With half a turn of one hand, a latch on the side of a furnace door has to catch the door 4 mm ajar and draw it shut. It turns on an 8 mm shoulder screw; measured from that axis and the door's face, a 34 mm friction disc fills the first 1.6 mm, the screw's head sits at 16 mm with a 28 mm washer and a spring beneath it that need 6 mm, a fixed 4 mm pin, 5 mm tall, stands 12 mm below the axis to limit the turn, and the housing's keeper, 8 mm across and 8 mm tall, is 34 mm away when the door is shut. Misuse puts 4 N m on the latch, so 4,000 / 12 = 333 N on the pin; 150 are needed a year, for a laboratory.

Pulling a door in by turning calls for a cam, and here the cam is a groove under the latch's arm. Its arc is centred 2 mm off the pivot, so it draws the keeper inward as the arm comes round, and its mouth flares by 8 degrees to catch a door 4 mm ajar.

Knob and arm are one piece, milled from 304 flat bar and polished; hands and keeper then rub on bare metal. The knob, 36 mm across, covers the friction disc. Its 29 mm recess has its floor 10 mm from the door, which leaves the washer and spring their 6 mm.

The arm reaches 43 mm, so 5 mm of metal stands beyond the groove where the keeper rests. The groove's floor clears the keeper by 0.5 mm.

At the mouth's edge the flare leaves only 3.2 mm of that metal, and this lip sets the arm's length. If something holds the door 4 mm ajar, 4 N m press the lip on the keeper with up to 4,000 / 18 = 220 N, 4.2 mm from its root; about 6 mm of its length, 3.5 mm thick on average, carries that, so the stress is 6 x 220 x 4.2 / (6 x 3.5²) = 75 MPa, and 304 yields at about 200. With an arm of 41 mm the lip would be 1.5 mm thick on average, and would bend: the stress would be 410 MPa.

A second groove, 5 mm wide, runs round the pivot over the pin, and its ends stop the latch after 180 degrees. The pin bears there over 3.4 mm of height: 333 / (4 x 3.4) = 24 MPa.

CAD program (build123d, mm):

```python
"""Latch. Knob and arm in one. Turned half round, the groove under the arm draws the keeper in."""

from build123d import *

RIGHT = (1, 0, 0)
FRONT_POST_Y = 17
KNOB_D, KNOB_H, KNOB_EDGE, KNOB_RECESS, KNOB_BORE = 36, 20, 2, 29, 8.1
ARM_W, ARM_L, ARM_H, ARM_EDGE, ARM_ROOT, ARM_RUN_OUT = 28, 43, 16, 6, 4.5, 21
LATCH_LIFT = 1.6
LATCH_FLOOR = 10
LATCH_PIN_R = 12
PIN_GROOVE_Z = 6
KEEPER_GROOVE_Z = 8.5
PIN_GROOVE_W, PIN_GROOVE_ARC, KEEPER_GROOVE_ARC, KEEPER_DRAW, KEEPER_PLAY = 5, (92.3, 267.7), (-10, 40), 2, 0.2
KEEPER_GROOVE_R, KEEPER_FLARE = 2 * FRONT_POST_Y - KEEPER_DRAW / 2, 8  # the flare in degrees
KEEPER_D = 8


def at_z(z):
    return Plane.XY.offset(z)


def outline(plane, points):
    """A polygon; a third number rounds that corner."""
    with BuildSketch(plane) as s:
        Polygon(*[p[:2] for p in points], align=None)
        for p in points:
            if len(p) > 2:
                fillet(s.vertices().sort_by_distance((p[0], p[1], 0))[0], p[2])
    return s.sketch


def dots(plane, places, d):
    with BuildSketch(plane) as s:
        with Locations(*places):
            Circle(d / 2)
    return s.sketch


def grow(sketch, amount, way=(0, 0, 1)):
    extrude(sketch, amount, dir=way)


def sink(sketch, amount, way=(0, 0, 1)):
    extrude(sketch, amount, dir=way, mode=Mode.SUBTRACT)


def turn(points, mode=Mode.ADD, about=Plane.XY):
    """Revolves a profile of (radius, height) about the normal of a plane."""
    section = Plane(about.origin, about.x_dir, -about.y_dir)
    revolve(outline(section, points), Axis(about.origin, about.z_dir), mode=mode)


def latch_plan():
    # The arm's root keeps the cutter's radius
    with BuildSketch(at_z(LATCH_LIFT)) as s:
        Circle(KNOB_D / 2)
        Rectangle(ARM_L, ARM_W, align=(Align.MIN, Align.CENTER))
        fillet(s.vertices().filter_by_position(Axis.X, 1, KNOB_D / 2), ARM_ROOT)
    return s.sketch


def keeper_groove():
    """Off centre, so that it draws the keeper in"""
    with BuildSketch() as s:
        SlotArc(Edge.make_circle(KEEPER_GROOVE_R, Plane((0, KEEPER_DRAW, 0)), *KEEPER_GROOVE_ARC), KEEPER_D + KEEPER_DRAW + KEEPER_PLAY)
    return s.sketch


def keeper_mouth():
    """Flares the groove, so that it catches a door that stands 4 ajar"""
    start = Vector(KEEPER_GROOVE_R, KEEPER_DRAW)
    with BuildSketch() as s:
        SlotCenterPoint(start + Vector(0, ARM_W / 4).rotate(Axis.Z, -KEEPER_FLARE), start, KEEPER_D + KEEPER_DRAW + KEEPER_PLAY)
    return s.sketch


def pin_groove():
    """Its ends stop the latch after half a turn"""
    with BuildSketch() as s:
        SlotArc(Edge.make_circle(LATCH_PIN_R, Plane.XY, *PIN_GROOVE_ARC), PIN_GROOVE_W)
    return s.sketch


r, side, low = KNOB_D / 2, ARM_W / 2 + 1, ARM_H - ARM_EDGE
with BuildPart() as p:
    grow(latch_plan(), ARM_H - LATCH_LIFT)
    # The arm's round edges run out short of the knob
    for s in (-1, 1):
        with BuildSketch(Plane((ARM_RUN_OUT, s * side, 0), (0, -s, 0), (-s, 0, 0))) as edge:
            add(outline(Plane.XY, [(0, low), (ARM_EDGE + 1, low), (ARM_EDGE + 1, KNOB_H), (0, KNOB_H)]))
            with Locations((ARM_EDGE + 1, low)):
                Circle(ARM_EDGE, mode=Mode.SUBTRACT)
        sink(edge.sketch, ARM_L, RIGHT)
        revolve(edge.sketch, Axis((ARM_RUN_OUT, s * side, 0), (0, 0, -s)), 90, mode=Mode.SUBTRACT)
    turn([(0, ARM_H), (r, ARM_H), (r, KNOB_H, KNOB_EDGE), (0, KNOB_H)])
    sink(dots(at_z(LATCH_FLOOR), [(0, 0)], KNOB_RECESS), KNOB_H)
    sink(dots(Plane.XY, [(0, 0)], KNOB_BORE), KNOB_H)
    sink(keeper_groove(), KEEPER_GROOVE_Z)
    sink(keeper_mouth(), KEEPER_GROOVE_Z)
    sink(pin_groove(), PIN_GROOVE_Z)

result = p.part
```
